- Guard for one side of a welding robot's fixed base. It keeps spatter and hands off a cable loop that rolls inside.
- Datum: the upright slewing axis and the floor (z = 0). Angles run anticlockwise from above.
- It stands on the foot at z = 20 and lies against a round rim of 184 mm radius. The rim has M5 threads at 138°, z = 82 and 228.
- The guard's other half begins at 264.1°. A 5 mm thick steel joint strip, 258° to 271° and z = 100 to 296, lies inside the seam and belongs permanently to this half.
- Room: a cast pad ends at 132.2°. The turning skirt is at z = 308, and a lug under it sweeps outside 193 mm radius. The cables reach out to 170 mm radius.
- No load but knocks; weld spatter and dust.
- 400 a year.

The guard carries nothing, so thin sheet is enough. I take 2 mm DC01, because the steel joint strip can be welded straight to it. The blank is laser cut, about 423 x 284 mm, and rolled to 184 mm inside radius to lie on the rim.

It runs from 133° to 263.9°. The rear edge clears the cast pad by about 2 mm, and the front edge leaves a narrow seam to the other half. The top edge at z = 304 stays 4 mm under the turning skirt, and the outside, at 186 mm radius, stays 7 mm inside the lug's path.

Two 5.5 mm holes at 138° take the rear screws. The front edge needs none, since the strip ties it to the other half. Powder coating follows the welding, so that the weld is covered too.

CAD program (CadQuery, mm):

```python
"""Drum left."""

import math
import cadquery as cq

CLEAR = {3: 3.4, 4: 4.5, 5: 5.5, 6: 6.6, 8: 9, 10: 11}


def polar(radius, degrees, z=0):
    return (radius * math.cos(math.radians(degrees)), radius * math.sin(math.radians(degrees)), z)


FOOT = 20
DRUM_R, DRUM_T, DRUM_TOP, DRUM_SEAM, DRUM_ENDS = 184, 2, 304, 264, (133, 438)
DRUM_ROWS = (82, 228)
REAR_SCREWS = (DRUM_ENDS[0] + 5, DRUM_ENDS[1] - 5)
radius = DRUM_R
thickness = DRUM_T
angles = (DRUM_ENDS[0], DRUM_SEAM - 0.1)
heights = (FOOT, DRUM_TOP)
screws = [(REAR_SCREWS[0], z) for z in DRUM_ROWS]

sheet = (
    cq.Workplane("XZ")
    .moveTo(radius, heights[0])
    .rect(thickness, heights[1] - heights[0], centered=False)
    .revolve(angles[1] - angles[0], (0, 0, 0), (0, 1, 0))
    .rotate((0, 0, 0), (0, 0, 1), angles[0])
)
for a, z in screws:
    on = cq.Plane(origin=polar(radius - 1, a, z), xDir=(0, 0, 1), normal=polar(1, a))
    sheet = sheet.cut(cq.Workplane(on).circle(CLEAR[5] / 2).extrude(thickness + 2))

result = sheet
```
